- Hard cover for the left side of the chest on a jacket worn by people who handle weights in a laboratory. It takes knocks only; no actuator pulls on it.
- It lies on a foam pad curved about an upright axis, outer radius 216 mm.
- Pad corners, in mm sideways from the breastbone (measured at radius 213.5) and up from the pad's datum: (22, 122), (112, 128), (130, 42), (170, 6), (160, -108), (100, -126), (10, -130), all rounded.
- A 5 mm binding runs round the pad's edge and must stay uncovered.
- The wearer sweats, so the pad has to breathe.
- It must stay on the pad while the wearer bends, and be fixed without glue.
- 5 a year.

Five a year can't carry a mould for a curved plate about 135 x 230 mm, so it is sintered in PA12 and dyed. The inside follows the pad at 216 mm radius, and the outline stays inside the binding all round.

The base is 2.5 mm thick. A plain sheet of that would flex easily under a knock, so three panels stand 5 mm above it. They are hollow from behind, with a 2.5 mm top, which gives depth without a solid block of nylon. Their outer edges are rounded 2.5 mm so that they don't catch.

Twenty slots, 7 mm wide and slanted 28°, go right through and let the pad breathe. The plate is sewn on. A needle won't pierce sintered nylon, so 1.5 mm holes run round the rim, 3.5 mm in from the edge and about 10 mm apart.

CAD program (build123d, mm):

```python
"""Left chest plate."""

import functools
import math
from build123d import *

FAR = 1000
CLOTH = 1
SHELL = 2.5
STITCH_D, STITCH_PITCH, STITCH_EDGE = 1.5, 10, 3.5  # no needle goes through sintered nylon, so the plate has holes for its seam
CHEST_R = 210
CHEST_PAD_T, PANEL_H, PANEL_EDGE, SLOT_W, SLOT_SLANT = 5, 5, 2.5, 7, 28  # the pad is thin enough to sew through
CHEST_PLATE = ((31, 112, 12), (106, 118, 12), (121, 28, 16), (159, 0, 20), (148, -92, 30), (95, -112, 60), (19, -116, 14))
CHEST_PANELS = (((38, 105, 9), (101, 111, 9), (116, 12, 8), (31, -1, 9)),
                ((30, -9, 12), (106, 2, 10), (110, -101, 10), (24, -109, 11)),
                ((111, 3, 8), (130, 11, 8), (152, -3, 12), (142, -86, 20), (115, -98, 8)))
CHEST_SLOTS = (((78, 89), (1, -20), 4, 46), ((97, 21), (0, 0), 1, 26), ((49, 93), (-1, -21), 5, 15), ((74, -18), (0, 0), 1, 36), ((79, -39), (0, -23), 2, 52),
               ((85, -83), (0, 0), 1, 40), ((43, -39), (-1, -24), 3, 21), ((129, -12), (0, -22), 3, 19))


def drum(radius):
    """A long cylinder about z, with its seam at -x."""
    return Solid.make_cylinder(radius, 2 * FAR, Plane((0, 0, -FAR), x_dir=(-1, 0, 0), z_dir=(0, 0, 1)))


def outline(corners):
    """A flat face through corners (x, y, radius)."""
    with BuildSketch() as flat:
        with BuildLine():
            Polyline([c[:2] for c in corners], close=True)
        make_face()
        for x, y, radius in corners:
            if radius:
                fillet(flat.vertices().sort_by_distance((x, y, 0))[0], radius)
    return flat.face()


def inset(corners, by):
    """The corners of an outline that lies further in."""
    points = [Vector(c[:2]) for c in corners]
    turn = math.copysign(1, sum(a.cross(b).Z for a, b in zip(points, points[1:] + points[:1])))
    out = []
    for before, p, after, corner in zip(points[-1:] + points, points, points[1:] + points[:1], corners):
        n0, n1 = (Vector(-d.Y, d.X).normalized() * turn for d in (p - before, after - p))
        q = p + (n0 + n1) * (by / (1 + n0.dot(n1)))
        out.append((q.X, q.Y, max(corner[2] - by, 0)))
    return out


def seam(corners, pitch=STITCH_PITCH):
    """Evenly spaced points just inside an outline."""
    line = outline(inset(corners, STITCH_EDGE)).outer_wire()
    count = round(line.length / pitch)
    return line.positions([k / count for k in range(count)])


def curved(corners, inner, outer, laid):
    """An outline bent round the z axis at the radius laid, facing +x, between two radii; its edges are square to it."""
    edges = outline(corners).outer_wire().order_edges()
    near = 0.9 * inner * math.cos(max(abs(c[0]) for c in corners) / laid)
    ends = [Wire([Edge.make_spline([Vector(x, x * math.tan(p.X / laid), p.Y) for p in e.positions([k / 6 for k in range(7)])], parameters=list(range(7))) for e in edges]) for x in (near, outer + 1)]
    with BuildPart() as patch:
        add(Solid.make_loft(ends, ruled=True))
        add(drum(outer), mode=Mode.INTERSECT)
        add(drum(inner), mode=Mode.SUBTRACT)
    return patch.part


def on_drum(radius, along, up, laid=None):
    """A place on a cylinder about z: its z points outward, x along the curve, y up."""
    return Rot(0, 0, math.degrees(along / (laid or radius))) * Pos(radius, 0, up) * Plane.YZ.location


CHEST_PAD_R = CHEST_R + CLOTH
CHEST_LAID = CHEST_PAD_R + CHEST_PAD_T / 2


@functools.cache
def make_left_chest_plate():
    inner = CHEST_PAD_R + CHEST_PAD_T
    top = inner + SHELL + PANEL_H
    with BuildPart() as plate:
        add(curved(CHEST_PLATE, inner, inner + SHELL, CHEST_LAID))
        for corners in CHEST_PANELS:
            panel = curved(corners, inner + 1, top, CHEST_LAID)
            add(panel.fillet(PANEL_EDGE, panel.faces().filter_by(GeomType.CYLINDER).sort_by(Axis.X)[-1].edges()))
            add(curved(inset(corners, SHELL + 1), inner - 1, top - SHELL, CHEST_LAID), mode=Mode.SUBTRACT)
        for (along, up), (d_along, d_up), count, length in CHEST_SLOTS:
            with BuildSketch(*[on_drum(top + 1, along + k * d_along, up + k * d_up, CHEST_LAID) for k in range(count)]):
                SlotOverall(length, SLOT_W, rotation=SLOT_SLANT)
            extrude(amount=-3 * PANEL_H, mode=Mode.SUBTRACT)
        with Locations([on_drum(inner + SHELL / 2, p.X, p.Y, CHEST_LAID) for p in seam(CHEST_PLATE)]):
            Cylinder(STITCH_D / 2, 2 * SHELL, mode=Mode.SUBTRACT)
    return plate.part


result = make_left_chest_plate()
```
